Design the outer half of a drone's folding arm joint. It carries the rotor's arm, and a nut pulls it against the inner half. Measure outwards from the joint plane, along the arm's axis.

- The nut's lip has a 44.2 mm bore and pulls at 24 mm. The nut's 49 mm bore covers everything inside that. To unlock, the nut slides 32 mm outwards, its end going from 30 to 62 mm, on a 44 mm diameter with an O-ring.
- The inner half has a fork with a 16.2 mm gap, cheeks rounded to 5 mm, and an upright 5 mm pin in the joint plane, 16 mm left of the axis. The cheeks' left sides are flat, 21 mm left of the axis, from the joint plane to 14.5 mm inwards. The arm swings 118° to the left and must stop there.
- A 40 ±0.15 mm tube is bonded in from 30 mm outwards. An 18 mm wide ring squeezes the end, centred at 71 mm, with two 4 mm rivets from the sides.
- A 20.08 mm lead liner with a 20.6 mm snap bead enters from the joint plane.
- Bending: 153 N m. Used outdoors; 1,200 a year.

The nut needs a shoulder to pull on and a smooth shank to slide along, so this is a turned part, in 6061-T6. A 48.8 mm flange ends at 24 mm. With a 24 mm lever the nut pulls 6.4 kN, and half of the shoulder's ring, 145 mm², bears it at 44 MPa. The 44 mm shank stays plain up to the squeezing ring, which stops the nut.

The tongue is milled from both sides to 16 mm. Recesses of 5.3 mm radius clear the fork's round cheeks, and a straight wall in each meets the fork at 118°, so the stop costs no extra piece. The pin hole is 5.15 mm: that play lets the nut, not the pin, bring the faces together.

The bore opens from 20 mm at the liner to 38 mm before the tube, which gives the leads room. The socket is bored 40.3 mm and slit for 18 mm.

The model, in OpenSCAD:

```openscad
// Moving half.

$fn = 96;
EPS = 0.01;

TUBE_D = 40;
FOLD_RANGE = 118;
HALF_D = 44;
HALF_BORE = TUBE_D + 0.3;
MOVING_END = 80;
MOVING_SEAT = 30;
FLANGE_D = 48.8;
FLANGE_END = 24;
LEAD_BORE = 20;
RELIEF_BORE = 38;
RELIEF_FROM = 15;
WEB_HOLE_R = 15;  // five holes lighten each half
WEB_HOLE_D = 7.5;
BEAD_GROOVE_D = 20.7;
BEAD_GROOVE_FROM = 1.3;  // from the half's face
BEAD_GROOVE_TO = 3;
PIN_Y = 16;
PIN_D = 5;
KNUCKLE = 5;
TONGUE = 16;
TONGUE_HOLE = PIN_D + 0.15;
FORK_DEPTH = 14.5;
TONGUE_DEPTH = 8.3;
RECESS_R = KNUCKLE + 0.3;
SLIT = 2;
SLIT_LENGTH = 18;
COLLAR_W = 18;
COLLAR_X = MOVING_END - COLLAR_W / 2;
X_UP = [0, 90, 0];
Y_UP = [-90, 0, 0];

// Revolves (x, radius) about x.
module turned_along_x(profile) {
    rotate(X_UP)
        rotate_extrude()
            polygon([for (p = profile) [p[1], p[0]]]);
}

// Cuts the half's nose back to its face, but for the round knuckle.
module knuckle() {
    linear_extrude(60, center = true)
        difference() {
            translate([-2 * KNUCKLE, -30]) square([2 * KNUCKLE, 60]);
            translate([0, PIN_Y]) circle(KNUCKLE);
        }
}

// The slit that lets the collar squeeze a half, and the holes of its rivets.
module tube_socket(end, rivet_x) {
    translate([end, 0, -HALF_D / 2 - 1])
        linear_extrude(5)
            hull()
                for (side = [-1, 1])
                    translate([side * (SLIT_LENGTH - SLIT / 2), 0]) circle(d = SLIT);
    translate([rivet_x, 0, 0])
        rotate(Y_UP) cylinder(d = 4.1, h = 2 * HALF_D, center = true);
}

// The groove for a liner's bead, behind the face of the half.
module bead_groove() {
    translate([BEAD_GROOVE_FROM, 0, 0])
        rotate(X_UP) cylinder(d = BEAD_GROOVE_D, h = BEAD_GROOVE_TO - BEAD_GROOVE_FROM);
}

NOSE = -KNUCKLE - EPS;
MOVING_OUTSIDE = [
    [MOVING_END, HALF_D / 2 - 0.4],
    [MOVING_END - 0.4, HALF_D / 2],
    [FLANGE_END, HALF_D / 2],
    [FLANGE_END, FLANGE_D / 2 - 0.3],
    [FLANGE_END - 0.3, FLANGE_D / 2],
    [NOSE, FLANGE_D / 2]
];
MOVING_INSIDE = [
    [NOSE, LEAD_BORE / 2],
    [RELIEF_FROM - 3, LEAD_BORE / 2],
    [RELIEF_FROM + 4, RELIEF_BORE / 2],
    [MOVING_SEAT, RELIEF_BORE / 2],
    [MOVING_SEAT, HALF_BORE / 2],
    [MOVING_END - 0.5, HALF_BORE / 2],
    [MOVING_END, HALF_BORE / 2 + 0.5]
];
FOLD_STOP = 90 - FOLD_RANGE;  // the fork's flat lies square to this direction when the arm is folded

// The room for a cheek of the fork; its straight wall is the stop.
module tongue_recess() {
    translate([0, PIN_Y])
        rotate(FOLD_STOP) {
            circle(RECESS_R);
            translate([KNUCKLE - 20, 0]) square([20, FORK_DEPTH]);
        }
}

module web_holes() {
    for (i = [0:4])
        rotate([90 + 45 * i, 0, 0])
            translate([0, WEB_HOLE_R, 0])
                rotate(X_UP) cylinder(d = WEB_HOLE_D, h = 2 * FLANGE_END, center = true);
}

difference() {
    turned_along_x(concat(MOVING_OUTSIDE, MOVING_INSIDE));
    bead_groove();
    knuckle();
    translate([TONGUE_DEPTH - 30, PIN_Y + KNUCKLE, -30]) cube([30, 10, 60]);
    for (side = [0, 1])
        mirror([0, 0, side])
            translate([0, 0, TONGUE / 2])
                linear_extrude(20) tongue_recess();
    translate([0, PIN_Y, 0]) cylinder(d = TONGUE_HOLE, h = 60, center = true);
    web_holes();
    tube_socket(MOVING_END, COLLAR_X);
}
```
